- Keeps slack turns of line from climbing over the flanges of a winch spool.
- Datum: the spool's axis at mid-length, with x along it and z up.
- The flanges are 48 mm across, with outer faces at x = ±33. The line is 1.5 mm thick.
- End plates stand at x = ±35.5. Between them run two 5 mm rods at y = ±21, z = 19, free to carry the guard.
- The line leaves downward, anywhere from y = −13 to −21.5 as the spool fills.
- Under the spool a line guide travels from end to end; its back reaches up to z = −24.6 between y = −4 and 3.5.
- A lid lies at z = 26, and housing walls at y = ±27.2.
- No load but loose line. 40 a year.

A turn gets lost where the gap at the flange is wider than the line. I set the gap to 0.5 mm, a third of the line, which gives an inner radius of 24.5 mm. The lid leaves 1.5 mm above that. A wall of 1.1 mm uses most of it and still clears the lid by 0.4 mm.

Two lugs with 5.3 mm holes slide onto the rods, so the guard needs no screws. It is 70.4 mm long and floats with 0.3 mm at each end plate, which keeps it over both flanges.

Below the axis it is open from y = −22.5 to 8. The first edge lets the line off a full spool. The second makes way for the line guide, whose back would otherwise hit the guard's outer radius of 25.6 mm.

The section is the same all along, so it could be extruded, but 40 a year don't pay for a die. PA12 is sintered standing on end, which keeps the curve true, and it is smooth enough for braided line.

CAD program (OpenSCAD, mm):

```openscad
// Spool guard. Hangs on the two upper rods, too close round the flanges for a
// slack turn to get over them; it is open where the line leaves.

$fn = 192;

spool_z = 61;
flange_d = 48;
guard_gap = 0.5;
guard_wall = 1.1;
guard_mouth = [-22.5, 8];
guard_lug = 3.8;
cheek_x = 35.5;
rod_d = 5;
rods = [[-21, 80], [21, 80]];

inner = flange_d / 2 + guard_gap;
lugs = [for (r = rods) [r[0], r[1] - spool_z]];

module guard_profile() {
    difference() {
        union() {
            circle(inner + guard_wall);
            for (p = lugs) translate(p) circle(guard_lug);
        }
        for (p = lugs) translate(p) circle(rod_d / 2 + 0.15);
        circle(inner);
        translate([guard_mouth[0], -flange_d])
            square([guard_mouth[1] - guard_mouth[0], flange_d]);
    }
}

module guard() {
    rotate([90, 0, 90])
        linear_extrude(height = 2 * (cheek_x - 0.3), center = true)
            guard_profile();
}

guard();
```
